- Takes the tool-rotation drive across a robot's wrist, through the hollow middle of another reducer.
- Distances from its gear end:
  - mitre gear, 0 to 31 mm, 17 mm bore with two flats 15 mm apart; the gear's hub has its own ball bearing;
  - a sleeve of 19 mm bore, turning independently, 90 to 171 mm;
  - needle bearing without an inner ring, for a 17 mm shaft, 171 to 183 mm;
  - lip seal, 184 to 187 mm;
  - belt pulley, 20 teeth of 10 mm pitch, 190 to 210 mm, bored like the gear, with a recess 4 mm deep in its outer face for whatever holds it on.
- 13 N m at peak, reversing; 2,900 rpm.
- Oil inside, dry belt outside.
- 1,000 a year.

The needles have no inner ring, so the shaft is their track and must be about as hard as a bearing. I choose 16MnCr5, case hardened to 60 HRC and 0.9 mm deep, then ground to 17 mm. The core stays tough for the reversing torque. Stress is low: 13 N m in a solid 17 mm bar gives 13.5 MPa of shear. The belt bends the bar more. At that torque it pulls 408 N on its pulley, and I allow twice that for its tension: 816 N, 23 mm beyond the middle of the needles, gives 39 MPa. Together they make 45 MPa, which is still low for this steel.

One diameter runs the whole 210 mm. Needles, seal, gear and pulley all fit it, and it clears the sleeve by 1 mm all round. Only the ends are turned, with lead-ins 0.7 mm deep that open the seal's lip. They don't shield it from the edges of the flats and the groove, so the seal and the shaft go together over a thin fitting sleeve.

Flats 14.92 mm apart drive both hubs, over 31 mm for the gear and 16 mm for the pulley, whose recess takes the last 4 mm. They need no keys, and cut only 1 mm off each side. Retaining compound fills their 0.08 mm of play against the reversing torque, and holds the shaft in the gear. A groove at 206 mm, 16.2 mm across, takes a standard 17 mm retaining ring. The ring lies inside the pulley's recess, so nothing stands out toward the cover.

The part in build123d (millimetres):

```python
"""Swing shaft."""

import math
from collections import namedtuple
from build123d import *

UP = (0, 0, 1)
FRONT = (1, 0, 0)
BACK = (-1, 0, 0)
LEFT = (0, 1, 0)
RIGHT = (0, -1, 0)


def on(x=0, y=0, z=0, out=UP, turn=0):
    """A place on a face, with its own z pointing out of that face."""
    return Location(Plane((x, y, z), LEFT if out in (FRONT, BACK) else FRONT, out)) * Rot(0, 0, turn)


PLAN = on()
SIDE = on(out=RIGHT)
FIT = 0.04
MITRE_TOE = 22
MITRE_END = 53
SHAFT_D = 17
MIDDLE_D = 31.75
FLAT = 1
CIRCLIPS, CLIP_END = {17: (16.2, 1, 2.3), MIDDLE_D: (30.8, 0.8, 2.2), 32: (31, 0.64, 2.2), 50: (48.6, 0.8, 3), 57.15: (58.9, 0.8, -3.2)}, 4  # from a shaft's end to its hub
PULLEY_W = 20
A6_BELT_Y = -137
CUT = Mode.SUBTRACT


def outline(corners, place=PLAN):
    """A sketch through corners (u, v) or (u, v, radius)."""
    points, stops = [Vector(*c[:2]) for c in corners], []
    for k, (corner, p) in enumerate(zip(corners, points)):
        if len(corner) < 3 or not corner[2]:
            stops.append([p])
            continue
        a, b = (points[k - 1] - p).normalized(), (points[(k + 1) % len(points)] - p).normalized()
        half = math.acos(a.dot(b)) / 2
        run = corner[2] / math.tan(half)
        stops.append([p + a * run, p + (a + b).normalized() * corner[2] * (1 / math.sin(half) - 1), p + b * run])
    edges = []
    for stop, after in zip(stops, stops[1:] + stops[:1]):
        edges += [Edge.make_three_point_arc(*stop)] if len(stop) == 3 else []
        edges += [Edge.make_line(stop[-1], after[0])] if (stop[-1] - after[0]).length > 1e-6 else []
    return place * Face(Wire(edges))


def box(u0, u1, v0, v1, r=0, r1=None):
    """The corners of a rectangle; r1 is the radius at the u1 end, if it differs."""
    r1 = r if r1 is None else r1
    return [(u0, v0, r), (u1, v0, r1), (u1, v1, r1), (u0, v1, r)]


def each(places):
    return places if isinstance(places, list) else [places]


def pad(places, corners, z0, z1, mode=Mode.ADD):
    """Extrudes an outline from z0 to z1 at each place."""
    for place in each(places):
        extrude(outline(corners, place * Pos(0, 0, z0)), z1 - z0, dir=Plane(place).z_dir, mode=mode)


def spin(places, corners, mode=Mode.ADD):
    """Revolves a half section (radius, z) about the z axis of each place."""
    body = Solid.revolve(outline(corners, SIDE), 360, Axis.Z)
    add([place * body for place in each(places)], mode=mode)


def flat_r(d, play=2 * FIT):
    """How far the flats of a shaft of nominal size d lie from its axis."""
    return (round(d) - play) / 2 - FLAT


def flats(d, z0, z1, play=2 * FIT):
    """Two driving flats."""
    pad([PLAN, Rot(0, 0, 180)], box(-d, d, flat_r(d, play), d), z0, z1, CUT)


GEAR_SEAT, TURNED_LEAD, GROUND_LEAD = MITRE_END - MITRE_TOE, (0.7, 1.5), (0.2, 1.5)  # the leads are deep and long
SPIGOT_L = 32
Shaft = namedtuple("Shaft", "steps bore first last end clips steady", defaults=(0, None, (), ()))


def cross_shaft(d, length):
    return Shaft([(d, length)], 0, GEAR_SEAT, PULLEY_W, clips=[length - CLIP_END])


PIVOT_SHAFT = cross_shaft(SHAFT_D, PULLEY_W - A6_BELT_Y + MITRE_END)


def shaft_side(shaft):
    """The outer side of the half section, with lead-ins and the circlip's groove."""
    (first, _), (last, length), (deep, long) = shaft.steps[0], shaft.steps[-1], GROUND_LEAD if shaft.end else TURNED_LEAD
    middle = [(d / 2, z) for (before, z), (after, _) in zip(shaft.steps, shaft.steps[1:]) for d in (before, after)]
    for start in shaft.clips:
        floor, thick, _ = CIRCLIPS[min(CIRCLIPS, key=lambda d: abs(d - first))]
        middle += [(first / 2, start), (floor / 2, start), (floor / 2, start + thick + 0.1), (first / 2, start + thick + 0.1)]
    return [(first / 2 - deep, 0), (first / 2, long), *sorted(middle, key=lambda corner: corner[1]), (last / 2, length - long), (last / 2 - deep, length)]


def shaft_inside(shaft):
    """The inner side of the half section; this shaft is solid, so it is the axis."""
    r, length = shaft.bore / 2, shaft.steps[-1][1]
    if not shaft.end:
        return [(0, 0), (0, length)]
    seats = [(shaft.bore, 0), *shaft.steady, (shaft.end.seat, length - SPIGOT_L - 2)]
    return [(r + 0.4, 0), (r, 2), *[(d / 2, z) for (before, _), (after, z) in zip(seats, seats[1:]) for d in (before, after)], (shaft.end.seat / 2, length)]


shaft = PIVOT_SHAFT

(first, _), (last, length) = shaft.steps[0], shaft.steps[-1]
with BuildPart() as part:
    spin(PLAN, shaft_side(shaft) + shaft_inside(shaft)[::-1])
    flats(first, 0, shaft.first)
    if shaft.last:
        flats(last, length - shaft.last, length)

result = part.part
```
